- Covers the electronics of a quadcopter and keeps two canopy side plates apart. The boards below need cooling air.
- Datum: middle of the roof, x forward. The side plates are 1.5 mm thick, with inner faces at y = ±20.
- Each has two slots, 6.5 mm long and 1.8 mm high, centred at x = ±32.5. Spacers already hold the side plates together, so nothing here needs to clamp.
- Nothing may stand out beyond the side plates, where propellers pass.
- A cross spacer behind limits it to x = -41.
- A hand may press on it with 20 N. Keep it light; 300 a year.

The side plates are already held together, so the roof can be trapped between them and needs no screws. I rout it from 1.5 mm carbon-epoxy sheet, 74 mm long. Four tabs, 5 mm wide, enter the slots. The body has 0.15 mm of play at each side, so tabs that end flush with the outer faces when the roof is centred, 43 mm over all, could stand out by as much on one side. Each tab is therefore 0.15 mm shorter, which gives 42.7 mm over all. With the roof pushed to one side, the tabs there end flush, and those opposite still reach 1.2 mm into their 1.5 mm plate.

The body is 39.7 mm wide where it meets the side plates, and is cut back to 36 mm between those places. A router leaves a radius in every inside corner, and at the root of a tab this would hold the side plate off. A relief 1.8 mm wide and 1.2 mm deep beside each tab puts the radius out of the way.

Three staggered rows of diamond windows let air through and save mass. Their rounded tips leave webs of about 2.2 mm between neighbours in a row. Whether these thin webs stand a 20 N thumb is to be tested.

The part in build123d (millimetres):

```python
"""Roof plate."""

from build123d import *

CANOPY_T = 1.5
LEAD_IN = 0.4
INSIDE_R = 0.8  # smallest inside corner of a routed plate
CAGE_W = 40  # between the side plates
ROOF_L = 74
ROOF_WAIST_W = 36
ROOF_TAB_X, ROOF_TAB_W = 32.5, 5
ROOF_REAR_SHOULDER, ROOF_FRONT_SHOULDER, ROOF_NIB = -13, 26.5, 13.5
ROOF_RELIEF_W, ROOF_RELIEF_D = 1.8, 1.2  # at the root of each tab
ROOF_PLAY = 0.15
DIAMOND_L, DIAMOND_W, DIAMOND_R = 14, 7.5, 1
DIAMOND_PITCH, DIAMOND_ROW = 14, 10
DIAMONDS = [((i - (count - 1) / 2) * DIAMOND_PITCH, row * DIAMOND_ROW) for row, count in ((-1, 4), (0, 5), (1, 4)) for i in range(count)]
HALF_DIAMONDS = [(end * 2.5 * DIAMOND_PITCH, row * DIAMOND_ROW) for end in (1, -1) for row in (1, -1)]


def outline(rows):
    """A face bounded by lines and arcs, with rounded corners."""
    with BuildSketch() as shape:
        with BuildLine():
            for (x0, y0, _, edge), (x1, y1, _, _) in zip(rows, (*rows[1:], rows[0])):
                if edge:
                    RadiusArc((x0, y0), (x1, y1), edge)
                else:
                    Line((x0, y0), (x1, y1))
        make_face()
        for x, y, corner, _ in rows:
            if corner:
                fillet(shape.vertices().sort_by_distance((x, y, 0))[0], corner)
    face = shape.face()
    return face if face.normal_at().Z > 0 else -face


def mirrored(rows):
    """The same straight-edged rows below the x axis, on the way back."""
    return [(x, -y, corner, edge) for x, y, corner, edge in reversed(rows)]


wide, narrow, end = CAGE_W / 2 - ROOF_PLAY, ROOF_WAIST_W / 2, ROOF_L / 2
step = wide - narrow
outer, inner, tip = ROOF_TAB_X + ROOF_TAB_W / 2, ROOF_TAB_X - ROOF_TAB_W / 2, CAGE_W / 2 + CANOPY_T - ROOF_PLAY  # flush when pushed to one side
relief, floor = inner - ROOF_RELIEF_W, wide - ROOF_RELIEF_D
tab = (
    (relief, wide, 0.2, 0), (relief, floor, INSIDE_R, 0), (inner, floor, INSIDE_R, 0), (inner, tip, LEAD_IN, 0),
    (outer, tip, LEAD_IN, 0), (outer, narrow + 1, 1, 0), (end, narrow - 1, 1, 0),
)
left = (
    *((-x, y, corner, edge) for x, y, corner, edge in reversed(tab)),
    (ROOF_REAR_SHOULDER, wide, 1, 0), (ROOF_REAR_SHOULDER + step, narrow, 1, 0),
    (ROOF_NIB - step, narrow, 1, 0), (ROOF_NIB, wide, 0.5, 0), (ROOF_NIB + step, narrow, 1, 0),
    (ROOF_FRONT_SHOULDER - step, narrow, 1, 0), (ROOF_FRONT_SHOULDER, wide, 1, 0), *tab,
)
with BuildPart() as roof:
    extrude(outline((*left, *mirrored(left))), amount=CANOPY_T)
    a, b = DIAMOND_L / 2, DIAMOND_W / 2
    diamond = outline(((-a, 0, DIAMOND_R, 0), (0, b, DIAMOND_R, 0), (a, 0, DIAMOND_R, 0), (0, -b, DIAMOND_R, 0)))
    half = outline(((-a, 0, DIAMOND_R, 0), (0, b, DIAMOND_R, 0), (0, -b, DIAMOND_R, 0)))
    with BuildSketch():
        with Locations(DIAMONDS):
            add(diamond)
        with Locations([Location((x, y), 0 if x > 0 else 180) for x, y in HALF_DIAMONDS]):
            add(half)
    extrude(amount=CANOPY_T, mode=Mode.SUBTRACT)

result = roof.part
```
